- Links the front leg of a folding doll stroller to a cross tube that runs to the opposite rear corner.
- Datum: the 4 mm rivet across the leg, at the leg's inner face. The lug turns on this rivet.
- Cross tube: 11 mm, held by a 4 mm rivet at right angles to the first, 18.5 mm inward from the leg's face. The tube's upper side lies 7.9 mm above the first rivet's axis.
- In folding, the cross tube swings 30° about its own rivet. It must also shift 4 mm fore and aft against the lug.
- Load: up to 40 N along the first rivet's axis.
- Two per stroller, 200,000 a year.

Two rivets at right angles call for an angle: a cheek flat against the leg and a flange over the cross tube. Both are 2.3 mm thick. At its root the flange's inner face stands 8 mm from the pivot, 0.1 mm clear of the tube's upper side. By the tube's rivet, draft has opened this gap to 0.3 mm and thinned the flange to 2.1 mm.

The 40 N acts at the flange, 9.2 mm from the pivot, and bends the cheek. Across the rivet hole 9.7 mm of width is left, so the stress is 40 × 9.2/8.55 = 43 MPa. That is too much for PP, so the lug is PA6-GF30. A small fillet strengthens the inner corner.

The flange has a slot in place of a round hole. It gives 5 mm of travel for the 4 mm that the tube needs, and at 4.3 mm wide it still guides the rivet sideways. The inner face has 0.6° of draft, and the mould needs one slide.

The model, in OpenSCAD:

```openscad
/*
Front lug.

The origin is on the first rivet's axis at the cheek's inner face, 2.4 mm inward of the leg's face.
x points up to the flange, z inward along the rivet.
*/

$fn = 96;
eps = 0.01;

TUBE = 11;
TUBE_R = TUBE / 2;
HOLE = 4.3;
GAP = 0.1; // between pieces on one rivet
DRAFT = 0.6;
LUG = 2.3;
LUG_R = 7;
FRONT_REACH = 8;
BOTTOM_IN = 24; // from the leg's axis to the cross tube's rivet
SLOT = 5;
FRONT_CHEEK = TUBE_R + GAP + LUG;
reach = FRONT_REACH;
depth = BOTTOM_IN - FRONT_CHEEK;
slot = SLOT;

lean = tan(DRAFT);

module plate() {
    translate([0, 0, -LUG])
        linear_extrude(LUG) {
            circle(LUG_R);
            translate([0, -LUG_R])
                square([reach + LUG, 2 * LUG_R]);
        }
}

module flange() {
    translate([reach, 0, 0])
        rotate([90, 0, 90])
            linear_extrude(LUG)
                hull() {
                    offset(r = 3.5)
                        offset(delta = -3.5)
                            polygon([
                                [-LUG_R, 0],
                                [LUG_R, 0],
                                [LUG_R - 0.4, depth + LUG_R],
                                [0.4 - LUG_R, depth + LUG_R]
                            ]);
                    // foot, sunk into the plate
                    translate([-LUG_R, -LUG])
                        square([2 * LUG_R, LUG]);
                }
}

// draft on the inner face
module draft() {
    rotate([90, 0, 0])
        linear_extrude(2 * (LUG_R + eps), center = true)
            polygon([
                [reach - eps, 0],
                [reach, 0],
                [reach + lean * 30, 30],
                [reach - eps, 30]
            ]);
}

// fillet at the flange's root
module root() {
    rotate([90, 0, 0])
        linear_extrude(2 * (LUG_R - 0.5), center = true)
            polygon([
                for (a = [-90 : 3.75 : 0]) [reach - 1 + cos(a), 1 + sin(a)],
                [reach + 0.5, 1],
                [reach + 0.5, -0.5],
                [reach - 1, -0.5]
            ]);
}

module rivet_hole() {
    translate([0, 0, -LUG - eps])
        cylinder(d = HOLE, h = LUG + 2 * eps);
}

module rivet_slot() {
    translate([reach - eps, 0, depth])
        rotate([90, 0, 90])
            linear_extrude(LUG + 2 * eps)
                hull()
                    for (y = [-slot / 2, slot / 2])
                        translate([y, 0])
                            circle(d = HOLE);
}

difference() {
    union() {
        plate();
        difference() {
            flange();
            draft();
        }
        root();
    }
    rivet_hole();
    rivet_slot();
}
```
